We need 5,000 front covers a year for the right half of our binoculars. Each closes the body against rain and holds the objective in line. Measure in mm back from its mouth, on the lens axis; the hinge axis lies 65 inboard and 19.5 above.

The body, with 2.2 walls, ends in an oval 8.5 to 89.5 outboard of the hinge, 27 below to 32 above the lens axis. Its edge is at 27 on the hinge line and slants forward 4 degrees going outward. The cover is bonded there. Behind the joint the body narrows evenly to its shoulder, an oval square to the axis at 63, which lies 9.5 to 80.3 outboard of the hinge and 25.8 below to 29 above the lens axis, its crest leaning 2.5 toward the hinge.

The lens rings, 40.2 across, form a stack 11 long that must seat at 17. A ring with an M41 x 0.5 thread, 4.2 long, clamps it from the front. Keep 35 clear for light. A crescent trim plate is let 1.5 into the face; a gate stub on its back, 54 inboard, is up to 0.7 high.

The lens seat, the clamp thread and the joint to the body have to stay in line, so I mould them as one piece in polycarbonate, drawn along the lens axis. A straight draw cannot form the thread, nor a parallel bore that fits the rings this closely. So the bore is moulded undersize, tapering from 39.8 mm at the mouth to 39.4 mm at the lens seat, with 0.3 mm left on the seat. Thread, bore and seat are then turned to the sizes below in one setting, with the cover held by its spigot and joint face.

The barrel grows from 44.6 mm at the mouth to 48.3 mm at its root, which gives ample draft and leaves at least 1.8 mm outside the M41 thread, behind the rounded edge of the mouth. Behind the thread the bore is 40.25 mm, 0.05 mm over the rings, and it ends at 17 mm on a shoulder with a 35 mm opening.

At the rear, a spigot 2.2 mm long inboard and 2.6 mm outboard enters the body with 0.1 mm all round. It locates the cover and gives the sealant a lap. The face has a 1.5 mm recess for the trim plate inside a 1.4 mm rim, and a pocket 0.7 mm deeper clears the plate's gate stub.

The model, in FreeCAD:

```python
"""Right cover. The origin lies on the hinge axis, level with the barrel's mouth; x runs outboard, y back and z up."""

from math import cos, radians, sin, tan
import FreeCAD as App
import Part
from FreeCAD import Vector

WALL, DRAFT = 2.2, 0.7
LENS_X, LENS_Z = 65, -19.5
FACE = (15, 5, 9.3, 84, -45.3, 11.9, 0)
SEAM = (27, 4, 8.5, 89.5, -46.5, 12.5, 0)
SHOULDER = (63, 0, 9.5, 80.3, -45.3, 9.5, 2.5)
FULLNESS = 2.3  # the lower half of an oval is fuller than an ellipse
BARREL_D, BARREL_ROOT = 44.6, 48.3
RIM = 1.4
PLATE_GAP = 0.3
RECESS = 1.5
GATE_X, GATE_R, GATE_DEPTH = FACE[2] + RIM + PLATE_GAP, 2.5, 0.7  # the plate is gated on its back, and the vestige lies in a pocket of the cover
RING_THREAD = 41
RING_Y = 0.3
RING_H = 5.7
CLEAR = 35
CELL_H = 8.2
SEAT_D = 40.25
THREAD_END = 6.5
LENS_WASHER = 1
SHIM = 0.2
PACK = LENS_WASHER + 2 * SHIM
CELL_Y = RING_Y + RING_H + PACK
SEAT_Y = CELL_Y + CELL_H + PACK
BARREL_IN = [(RING_THREAD, 0), (RING_THREAD, THREAD_END + 1.5), (SEAT_D, THREAD_END + 1.5), (SEAT_D, SEAT_Y), (CLEAR, SEAT_Y), (CLEAR, SEAT_Y + 2)]


def turned(outside):
    """A round piece on the lens axis from (diameter, height) corners, with the height rearward."""
    corners = [(0, outside[0][1])] + [(d / 2, y) for d, y in outside] + [(0, outside[-1][1])]
    points = [Vector(LENS_X + r, y, LENS_Z) for r, y in corners]
    profile = Part.Face(Part.makePolygon(points + points[:1]))
    return profile.revolve(Vector(LENS_X, 0, LENS_Z), Vector(0, 1, 0), 360)


def taper(d, y0, y1):
    """A boss or core pin that is d across at y0 and narrows toward y1 by the draft."""
    return turned([(d, y0), (d - 2 * abs(y1 - y0) * tan(radians(DRAFT)), y1)])


def oval(row, inset=0):
    y, slant, x0, x1, z0, z1, lean = row
    points = []
    for angle in range(150, 510, 15):
        c, s = cos(radians(angle)), sin(radians(angle))
        n, height = (2, z1 - LENS_Z) if s > 0 else (FULLNESS, LENS_Z - z0)
        r = (abs(c) ** n + abs(s) ** n) ** (-1 / n)
        x = (x0 + x1) / 2 + ((x1 - x0) / 2 - inset) * r * c - lean * max(s, 0) ** 2
        points.append(Vector(x, y - x * tan(radians(slant)), LENS_Z + (height - inset) * r * s))
    curve = Part.BSplineCurve()
    curve.interpolate(Points=points, PeriodicFlag=True, Parameters=[float(i) for i in range(len(points) + 1)])
    return Part.Wire([curve.toShape()])


def row_at(share):
    """The oval at a share of the way from the seam to the shoulder."""
    return [a + share * (b - a) for a, b in zip(SEAM, SHOULDER)]


def loft(*ovals):
    return Part.makeLoft(list(ovals), True)


def rearward(outline, depth):
    """An oval extruded parallel to the hinge."""
    return Part.Face(outline).extrude(Vector(0, depth, 0))


def half_space(origin, normal):
    """A block large enough to hold all of the part on one side of a plane."""
    block = Part.makeBox(300, 300, 100, Vector(-150, -150, 0))
    block.Placement = App.Placement(origin, App.Rotation(Vector(0, 0, 1), normal))
    return block


def behind(y, slant):
    """All that lies behind a slanted plane that meets the hinge axis at y."""
    return half_space(Vector(0, y, 0), Vector(sin(radians(slant)), cos(radians(slant)), 0))


def before(y, slant):
    """All that lies in front of a slanted plane that meets the hinge axis at y."""
    return half_space(Vector(0, y, 0), Vector(-sin(radians(slant)), -cos(radians(slant)), 0))


def round_front(solid, radius):
    front = min(solid.Faces, key=lambda face: face.CenterOfMass.y)
    return solid.makeFillet(radius, front.Edges)


def crescent(depth):
    """The plate's outline in the cover's face, sunk to a depth."""
    around_barrel = turned([(BARREL_D + 2 * 1.2, 0), (BARREL_D + 2 * 1.2, 30)])
    tips = half_space(Vector(LENS_X - 3.5, 0, LENS_Z), Vector(-5, 0, 1))
    return rearward(oval(FACE, RIM), depth).cut(around_barrel).common(tips)


floor = (FACE[0] + RECESS + 1.8, *FACE[1:])

# the barrel ends inside the cover, just ahead of the seam
barrel = round_front(turned([(BARREL_D, 0), (BARREL_ROOT, 22), (BARREL_ROOT - 6, 22.1)]), 1)
barrel = barrel.common(before(SEAM[0] - 0.2, SEAM[1]))

room = loft(oval(floor, WALL + 1.2), oval(SEAM, WALL + 1.3))
room = room.fuse(rearward(oval(SEAM, WALL + 1.3), 3))
room = room.cut(taper(BARREL_D + 0.4, 0, SEAT_Y + 1.6))

# turned so that its seam edge falls outside the plate's outline
gate_origin = Vector(GATE_X, 0, LENS_Z)
gate = Part.makeCylinder(GATE_R, SEAM[0], gate_origin, Vector(0, 1, 0)).rotated(gate_origin, Vector(0, 1, 0), -90)

# only the gate's pocket goes deeper than the recess
recess = crescent(RECESS + GATE_DEPTH).cut(behind(FACE[0] + RECESS, FACE[1]).cut(gate))

cover = round_front(loft(oval(FACE), oval(SEAM)), 0.6)
cover = cover.cut(recess)
cover = cover.fuse(barrel)
cover = cover.fuse(loft(oval(SEAM, WALL + 0.1), oval(row_at(0.06), WALL + 0.1)))  # spigot
cover = cover.cut(room)
cover = cover.cut(turned(BARREL_IN))

result = cover
Part.show(result)
```
